- Holds a gearmotor and a pinion's bearing tube at a fixed distance, and slides up 6 mm to unmesh the pinion.
- Datum: the pinion's axis and the carrier's front face.
- Bearing tube: flange against the front face, 28 mm pilot 16 mm long, four M5 threads at 19.5 mm either side, 14 mm above and 5 mm below the axis.
- Motor: axis 45 mm above; 42 mm body from the front, 25 mm boss 2.5 mm high, four M4 threads on a 32 mm circle. Gears start 17 mm behind the datum face.
- Two upright 10 mm rods, 38 mm either side and 8 mm behind the face. Stops meet the carrier 19 mm above the axis, and 93 mm above when it is lifted.
- A lifting nut is screwed on behind, 77 mm up, with screws 28 mm apart.
- A wall begins 4 mm behind the face. Its window, 52 mm wide with its floor 21 mm below the axis, must stay covered.
- Load: 735 N sideways at the pinion at peak, 75 mm in front.

Gear centres and sliding bores must stay true to each other, so one plate carries them all. It is milled from 6061, with both main seats bored in one set-up. The bores that slide on the rods stay bare, which a few moves a day allow.

The plate is 92 × 68 × 16 mm. That thickness fits the tube's pilot and leaves 3 mm of wall either side of the rods' bores. The motor sinks 10 mm into a 43 mm pocket, onto a 6 mm web. Its screws are countersunk, which keeps them clear of the gears.

A tongue 51.4 mm wide hangs in the window with 0.3 mm either side. Below it a 3.7 mm lip runs down inside the wall. It still covers the gap when the carrier is lifted 6 mm.

The side load gives 735 × 0.075 = 55 N m. Two tube screws on one side resist it across 39 mm, at about 705 N each.

CAD program (OpenSCAD, mm):

```openscad
/* Carrier. Carries the gearmotor and the pinion shaft, and slides on two rods; origin on that shaft, in its front face. */

$fn = 96;

CLEARANCE = [[3, 3.4], [4, 4.5], [5, 5.5], [6, 6.6], [8, 9]];  // ISO 273, medium
CAP_HEAD = [[3, 5.5], [4, 7], [5, 8.5], [6, 10], [8, 13]];  // ISO 4762
SUNK_HEAD = 2.24;
LEAD_IN = 0.4;  // chamfer at bores and shaft ends
RAIL_R = 650;
RACK_MODULE = 2;
RACK_TEETH = 660;  // round the whole ring
RACK_R = RACK_MODULE * RACK_TEETH / 2;
WINDOW_W = 52;
WINDOW_Z = 6;
WINDOW_PLAY = 0.3;
PINION_TEETH = 17;
PINION_Z = RACK_R - RAIL_R + RACK_MODULE * PINION_TEETH / 2;
GEAR_MODULE = 1.5;
WHEEL_TEETH = 40;
MOTOR_TEETH = 20;
MOTOR_Z = PINION_Z + GEAR_MODULE * (WHEEL_TEETH + MOTOR_TEETH) / 2;
MOTOR_D = 42;
MOTOR_BOSS = 25;
MOTOR_BOSS_H = 2.5;
MOTOR_PCD = 32;
MOTOR_SCREWS = [for (a = [45, 135, 225, 315]) MOTOR_PCD / 2 * [cos(a), sin(a)]];
CARRIER_T = 16;
CARRIER_W = 92;
CARRIER_Z = [46, 114];
CARRIER_WEB = 6;
TUBE_W = WINDOW_W - 2 * WINDOW_PLAY;
TUBE_SEAT = 28;
TUBE_SCREWS = [for (x = [-19.5, 19.5], z = [22, 41]) [x, z - PINION_Z]];
TONGUE_Z = WINDOW_Z + 0.5;
TONGUE_R = 4.2;
LIP_Z = -1;  // the lip shuts the gap that opens under the lifted tongue
LIP_T = 3.7;
ROD_X = 38;
ROD_D = 10;
NUT_Z = 104;
NUT_SCREW_X = 14;
EPS = 0.5;

// What the tools of a through hole take away, from the origin along +z.
module drilled(d, depth, mouth = 0) {
    r = d / 2;
    side = mouth > 0 ? [[mouth / 2 + EPS, -EPS], [r, mouth / 2 - r]] : [[r, -EPS]];
    rotate_extrude()
        polygon(concat([[0, -EPS]], side, [[r, depth + EPS], [0, depth + EPS]]));
}

// A clearance hole for an M screw; seat: the depth of a counterbore for its cap head.
module cleared(m, depth, seat) {
    drilled(lookup(m, CLEARANCE), depth);
    translate([0, 0, -EPS])
        cylinder(d = lookup(m, CAP_HEAD) + 1, h = seat + EPS);
}

// A clearance hole with a 90 degree countersink for ISO 10642.
module sunk(m, depth)
    drilled(lookup(m, CLEARANCE), depth, SUNK_HEAD * m);

// A tapped hole, at the thread's full diameter.
module tapped(m, length)
    drilled(m, length, m + LEAD_IN);

module reamed(d, depth)
    drilled(d, depth, d + 2 * LEAD_IN);

// Places a hole in the back face, running to the front.
module fore(x, z)
    translate([x, CARRIER_T, z]) rotate([90, 0, 0]) children();

// A rectangle by its edges.
module between(x0, x1, y0, y1)
    translate([x0, y0]) square([x1 - x0, y1 - y0]);

module front()
    difference() {
        offset(r = -TONGUE_R) offset(delta = TONGUE_R) {
            between(-CARRIER_W / 2, CARRIER_W / 2, CARRIER_Z[0] - PINION_Z, CARRIER_Z[1] - PINION_Z);
            between(-TUBE_W / 2, TUBE_W / 2, LIP_Z - PINION_Z, CARRIER_Z[1] - PINION_Z);
        }
        circle(d = TUBE_SEAT);
    }

module holes() {
    for (p = MOTOR_SCREWS)
        fore(p[0], MOTOR_Z - PINION_Z + p[1]) sunk(4, CARRIER_WEB);
    for (p = TUBE_SCREWS)
        fore(p[0], p[1]) cleared(5, CARRIER_T, 5.5);
    fore(0, MOTOR_Z - PINION_Z) drilled(12, CARRIER_WEB);
    for (x = [-NUT_SCREW_X, NUT_SCREW_X])
        fore(x, NUT_Z - PINION_Z) tapped(4, CARRIER_T);
    for (x = [-ROD_X, ROD_X])
        translate([x, CARRIER_T / 2, CARRIER_Z[1] - PINION_Z])
            rotate([180, 0, 0]) reamed(ROD_D, CARRIER_Z[1] - CARRIER_Z[0]);
}

module carrier()
    difference() {
        translate([0, CARRIER_T, 0]) rotate([90, 0, 0])
            linear_extrude(CARRIER_T) front();

        // below the tongue only the lip stays
        translate([-TUBE_W / 2 - EPS, LIP_T, LIP_Z - PINION_Z - EPS])
            cube([TUBE_W + 2 * EPS, CARRIER_T - LIP_T + EPS, TONGUE_Z - LIP_Z + EPS]);

        // the motor and its boss
        for (s = [[MOTOR_D + 1, CARRIER_T - CARRIER_WEB],
                  [MOTOR_BOSS + 0.1, CARRIER_T - CARRIER_WEB + MOTOR_BOSS_H + 0.2]])
            translate([0, s[1], MOTOR_Z - PINION_Z]) rotate([90, 0, 0])
                cylinder(d = s[0], h = s[1] + EPS);

        holes();
    }

carrier();
```
